- Function: carries the axle of a toy robot's swinging front arms, and stops the arms from dropping too far.
- Origin at the centre of the underside, z up, outer side toward -y; mm.
- Sits on four studs at (±8, ±8), 8.2 x 3.5, and offers the same studs at z 16. Its plot is 32 x 32.
- Axle: cross section 4.8 over the ribs, along y at x 0, z 8. It turns freely.
- Arm: a beam 15.8 high on that axle, its side face at y -16.1. The side is an open channel 7.2 deep between edge walls 1.2 thick, with round bosses 10.3 across on the axle and every 16 along the beam.
- Arm travel: level down to 25.6 degrees below level, where it must stop.
- Load at the stop: 0.03 N m.
- One piece must serve left and right, turned half round. 40,000 a year.

The arm's open channel offers a place to stop it without adding a piece. A lug 2.4 mm wide reaches 2.4 mm out from the brick's side into the channel, 9.3 mm from the axle and between two bosses. At 25.6 degrees the channel's edge wall lands on its rounded end. They touch 7.7 mm along the arm from the axle, so the force is about 30 / 7.7 = 3.9 N, small for a lug 5.7 mm tall. A second lug at the same distance on the other side of the axle lets the brick serve both arms.

Otherwise this is a hollow ABS brick, injection moulded, with ribs and a central tube that grip the studs by 0.04 mm. The axle runs in 5.1 mm bores in the two side walls, with 0.3 mm of play so that the arm falls freely. It would hit the tube, so the tube is notched 6.1 mm wide from below. Side pins in the mould form the bores, and the slide on the outer side forms the lugs too.

The model, in CadQuery:

```python
"""Axle brick. Has a lug at each side of its outer bearing, so that it serves left and right"""

import math
import cadquery as cq

PITCH = 16
LAYER = 16
GAP = 0.1  # a side, between neighbours
WALL = 1.2
RIB = 1.1
EDGE = 0.4
DRAFT = 0.6
STUD_D, STUD_H = 8.2, 3.5
GRIP = 0.04
TUBE_D = PITCH * math.sqrt(2) - STUD_D
AXLE_D = 4.8
AXLE_RIB = 1.8
AXLE_CORE = 3.6
BORE = 5.1
THICK = PITCH - 2 * GAP  # beams, gear hubs and pulleys
BASE_Z = 10
DECK_Z = BASE_Z + 2 * LAYER
ROOT_Z = DECK_Z + 1.5 * LAYER
ARM_HOLES = 7
ARM_L = (ARM_HOLES - 1) * PITCH
DRUM_R = 26
ARM_DROP = math.degrees(math.asin((ROOT_Z - DRUM_R) / ARM_L))
ARM_RANGE = [-1, round(ARM_DROP + 0.3, 1)]
REST_X, REST_W, REST_L = 9.3, 2.4, 2.4  # the arms swing freely down to a lug in each beam's channel, which keeps the torso from tipping back


def drafted(plan, start, end):
    """Extrudes the plan from one height to the other, narrowing by the draft."""
    prism = plan.extrude(abs(end - start), taper=DRAFT)
    if end < start:
        prism = prism.mirror("XY")
    return prism.translate((0, 0, start))


def lean(height, angle=DRAFT):
    return abs(height) * math.tan(math.radians(angle))


def pipe(outer, inner, root, tip):
    """Outline of a moulded tube that has these diameters at its tip and thickens toward its root."""
    more = lean(tip - root)
    return [(inner / 2, tip), (outer / 2, tip), (outer / 2 + more, root), (inner / 2 - more, root)]


def outline(inset=0):
    """Plan of the brick: every corner is concentric with its stud."""
    size, r = (n * PITCH - 2 * (GAP + inset) for n in (2, 1))
    return cq.Workplane("XY").placeSketch(cq.Sketch().rect(size, size).vertices().fillet(r / 2))


def cross(start, end, ribs=0, tips=0):
    """The kit's axle section from one height to the other, with its ribs and their tips widened by so much at the start."""
    length, width = AXLE_D + 1, AXLE_RIB + ribs
    return (
        drafted(cq.Workplane("XY").rect(length, width), start, end)
        .union(drafted(cq.Workplane("XY").rect(width, length), start, end))
        .union(drafted(cq.Workplane("XY").circle((AXLE_CORE + ribs) / 2), start, end))
        .intersect(drafted(cq.Workplane("XY").circle((AXLE_D + tips) / 2), start, end))
    )


part = drafted(outline(), 0, LAYER).faces(">Z").edges().fillet(EDGE)
part = part.cut(drafted(outline(WALL - 0.1), 0, LAYER - WALL))

# Ribs on the walls and a tube between the stud places, which together grip the studs below
roof = LAYER - WALL + 0.2
tip = (STUD_D - GRIP) / 2 - lean(roof - STUD_H / 3)
length, width = PITCH / 2 - GAP - WALL / 2 - 0.2 - tip, RIB + 2 * lean(roof)
span = PITCH + 2 * tip + length
part = part.union(drafted(cq.Workplane("XY").rarray(span, PITCH, 2, 2).rect(length, width), roof, 0))
part = part.union(drafted(cq.Workplane("XY").rarray(PITCH, span, 2, 2).rect(width, length), roof, 0))
outer = TUBE_D + GRIP - 2 * lean(STUD_H / 3)
part = part.union(
    cq.Workplane("XZ")
    .polyline(pipe(outer, outer - 2 * RIB, roof, 0))
    .close()
    .revolve(360, (0, 0, 0), (0, 1, 0))
)

part = part.union(
    cq.Workplane("XY", origin=(0, 0, LAYER - 0.2))
    .rarray(PITCH, PITCH, 2, 2)
    .circle(STUD_D / 2)
    .extrude(STUD_H + 0.2)
    .faces(">Z")
    .edges()
    .fillet(EDGE)
)

# Holes that narrow from the mouth, and at their waist grip an axle by the tips of its ribs
mouth, floor = LAYER + STUD_H, LAYER - WALL
flare = 2 * lean(floor - mouth)
pin = cross(mouth, floor, 0.1 + flare, flare - GRIP)
for x in (-PITCH / 2, PITCH / 2):
    for y in (-PITCH / 2, PITCH / 2):
        part = part.cut(pin.translate((x, y, 0)))
part = part.cut(cq.Workplane("XY", origin=(0, 0, LAYER - WALL)).circle(BORE / 2).extrude(WALL))

# the arm's axle passes a notch in the tube, and runs in the two walls
part = part.cut(drafted(cq.Workplane("XY").rect(BORE + 1, TUBE_D + 2), 0, (LAYER + BORE + 1) / 2))
part = part.cut(cq.Workplane("XZ", origin=(0, 0, LAYER / 2)).circle(BORE / 2).extrude(PITCH, both=True))

sag, side = math.radians(ARM_DROP - ARM_RANGE[0]), PITCH - GAP
rise = (THICK / 2 - WALL - REST_W / 2 - REST_X * math.sin(sag)) / math.cos(sag)
lugs = (
    cq.Workplane("XY")
    .pushPoints([(-REST_X, LAYER / 2), (REST_X, LAYER / 2)])
    .slot2D(2 * rise + REST_W, REST_W, 90)
)
part = part.union(drafted(lugs, side - 0.7, side + REST_L).rotate((0, 0, 0), (1, 0, 0), 90))

result = part
```
